Job: support the front edge of a router table from the girder behind it. Six of these stand along each machine, so 900 a year.

Measure from the girder's upper front edge: x outward, z up. The girder's front face is the plane x = 0 and runs down to z = -300 mm. The girder's corners are rounded to 9 mm, so the face is flat only from z = -9 to z = -291. A 140 x 140 mm edge tube lies in front, its underside at z = 0, from x = 115 to x = 255. The tube's lower corners are rounded to 7.5 mm.

Boards dropped at one spot, plus a share of the table's weight, press the tube down with 3.6 kN at its middle, x = 185. Assume that one support takes it all.

Vacuum valves stand further out, so keep within x = 300. The base is a painted weldment in a dusty workshop, and sag at the table's edge would show in the work.

This is a bracket with its load 185 mm out, so depth at the girder counts most. I cut it flat from 8 mm S235 by laser and weld it to the girder's face and the tube's underside. It stands on edge and needs no fold.

At the girder it is 200 mm deep, and the lower 191 mm of that meets the flat face, below the rounded corner. The bending there is 3,600 x 185 = 666 N m, and the stress is 666,000 / (8 x 191² / 6) = 13.7 N/mm². That is low, which keeps the table's edge stiff.

The bending falls toward the outer end, so the lower edge slopes up to 60 mm depth at x = 230. From there a short steep edge runs to the top.

The top edge is 245 mm long. It supports nearly the tube's full width and stops 10 mm short of its front face, before the rounded corner begins, so the weld has a flat surface right to its outer end.

The model, in build123d:

```python
"""Edge rib, drawn lying flat: x points outward from the girder's upper front edge, y is the brief's z (up), and the thickness runs along z."""

from functools import cache
from build123d import *

class Sizes:
    """Named sizes that belong together."""

    def __init__(self, **sizes):
        vars(self).update(sizes)


EDGE_RIB = Sizes(ys=range(430, 3531, 620), t=8, outline=[(0, 0), (0, -200), (230, -60), (245, 0)])


def plate(outline, t, z=0, mode=Mode.ADD):
    with BuildSketch(Plane.XY.offset(z)) as face:
        Polygon(*outline, align=None)
    extrude(face.sketch, amount=t, dir=(0, 0, 1), mode=mode)


@cache
def make_edge_rib():
    with BuildPart() as part:
        plate(EDGE_RIB.outline, EDGE_RIB.t)
    return part.part


result = make_edge_rib()
```
